A mower's outer shell stands on sprung posts, each rising from a blind well in the sealed housing. This part closes the well, guides the post and stops its lift. Heights count from the housing's deck. The well is 25 mm across, with a recess 30.2 mm wide and 1.5 deep at its mouth for a 2 mm O-ring, and screw holes 20 mm to either side. The post is at most 14.4 mm thick; its 23 mm foot has its upper face at −21 and must stop after 10 mm. A return spring, 19.3 mm inside, pushes up at −3. A rubber boot grips a 19.5 mm neck up to height 8. The post pulls with 70 N in a lift and takes 15 N sideways at height 49. Outdoors; 12,000 a year.

One moulding does all of this. Glass-filled nylon can guide the post's short, rare strokes and is stiff enough for the stop.

A sleeve reaches down to −11, where the post's foot lands after exactly 10 mm. From there to the top of the neck the guide is 19 mm long, so 15 N at the post's head presses with about 47 N at the top of the guide and 32 N at its lower end. The bore is 14.6 mm at the top and widens downward by 0.5° to leave the core. The spring passes over the sleeve and bears on a shoulder at −3, which also centres the cap in the well.

The 2.5 mm plate is a rounded diamond: long toward the two screws, and about 34 mm wide across them, just enough to cover the O-ring's recess. The neck's root has a 0.8 mm radius.

CAD program (build123d, mm):

```python
"""Post cap."""

import math
from build123d import *

CLEAR = 4.5
FLOOR = 2.5
ROOT = 0.8
HALL_HOLES = 40
WELL_D = 25
WELL_DEPTH = 24
LIFT = 10
PLUNGER_D = 14


def outline(points):
    """A face in the XY plane from corners (x, y, radius)."""
    corners, edges, ends = [Vector(p[0], p[1]) for p in points], [], []
    for i, corner in enumerate(corners):
        before, after = corners[i - 1] - corner, corners[(i + 1) % len(corners)] - corner
        half = math.radians(before.get_angle(after)) / 2
        back = min((points[i][2] if len(points[i]) > 2 else 0) / math.tan(half), 0.47 * before.length, 0.47 * after.length)
        ends.append((corner + before.normalized() * back, corner + after.normalized() * back))
        if back > 1e-3:
            edges.append(Edge.make_tangent_arc(ends[-1][0], -before, ends[-1][1]))
    edges += [Edge.make_line(a[1], b[0]) for a, b in zip(ends, ends[1:] + ends[:1])]
    return Face(Wire(edges))


def grown(face, by):
    return Face(face.outer_wire().offset_2d(by, kind=Kind.INTERSECTION)) if by else face


def prism(points, z0=0, z1=330, grow=0, plane=Plane.XY):
    """An outline, grown by so much, from z0 to z1 along a plane's normal."""
    return Solid.extrude(plane.offset(z0) * grown(outline(points), grow), plane.z_dir * (z1 - z0))


def cone(x, y, z0, z1, d, draft=1.0):
    """A round feature that is d across at z0 and widens toward z1 by its draft."""
    far = d / 2 + abs(z1 - z0) * math.tan(math.radians(draft))
    place = Plane((x, y, z0), z_dir=(0, 0, 1 if z1 > z0 else -1))
    return Solid.make_cone(d / 2, far, abs(z1 - z0), place) if draft else Solid.make_cylinder(d / 2, abs(z1 - z0), place)


def revolved(points, angle=360):
    """A round solid about z from corners (r, z, radius)."""
    return Solid.revolve(Plane.XZ * outline(points), angle, Axis.Z)


def sharp_edges(solid, inside=True):
    """The edges at which two faces meet in an inside corner of more than 40 degrees, or in an outside one."""
    sides = {}
    for face in solid.faces():
        for edge in face.edges():
            sides.setdefault(edge, []).append((face, edge))
    found = ShapeList()
    for (face, edge), (other, _) in (pair for pair in sides.values() if len(pair) == 2):
        a, b = face.normal_at(edge @ 0.5), other.normal_at(edge @ 0.5)
        if a.get_angle(b) > 40 and (a.cross(b).dot(edge % 0.5) < 0) == inside:
            found.append(edge)
    return found


def level_with(edges, *heights):
    """Those edges that lie flat at one of these heights."""
    return ShapeList(edge for edge in edges if any(all(abs((edge @ k).Z - z) < 0.01 for k in (0, 0.5, 1)) for z in heights))


def well_ends():
    return [(end * HALL_HOLES / 2, 0) for end in (1, -1)]


SLEEVE_END, CAP_PILOT, CAP_COLLAR = 3 + LIFT - WELL_DEPTH, 3, (19.5, 8)

bore, (collar, top) = PLUNGER_D / 2 + 0.3, CAP_COLLAR
with BuildPart() as cap:
    add(prism(((HALL_HOLES / 2 + 9, 0, 5), (0, 20.5, 16), (-HALL_HOLES / 2 - 9, 0, 5), (0, -20.5, 16)), 0, FLOOR))
    add(revolved(((0, SLEEVE_END), (bore + 1.4, SLEEVE_END), (bore + 1.55, -CAP_PILOT), (WELL_D / 2 - 0.5, -CAP_PILOT), (WELL_D / 2 - 0.15, 0.5 - CAP_PILOT), (WELL_D / 2 - 0.15, 1), (collar / 2, 1), (collar / 2 - 0.1, top), (0, top))))
    fillet(level_with(sharp_edges(cap.part), FLOOR), ROOT)
    add([cone(0, 0, top, SLEEVE_END, 2 * bore, 0.5), *[cone(x, y, 0, FLOOR, CLEAR, 0) for x, y in well_ends()]], mode=Mode.SUBTRACT)

result = cap.part
```
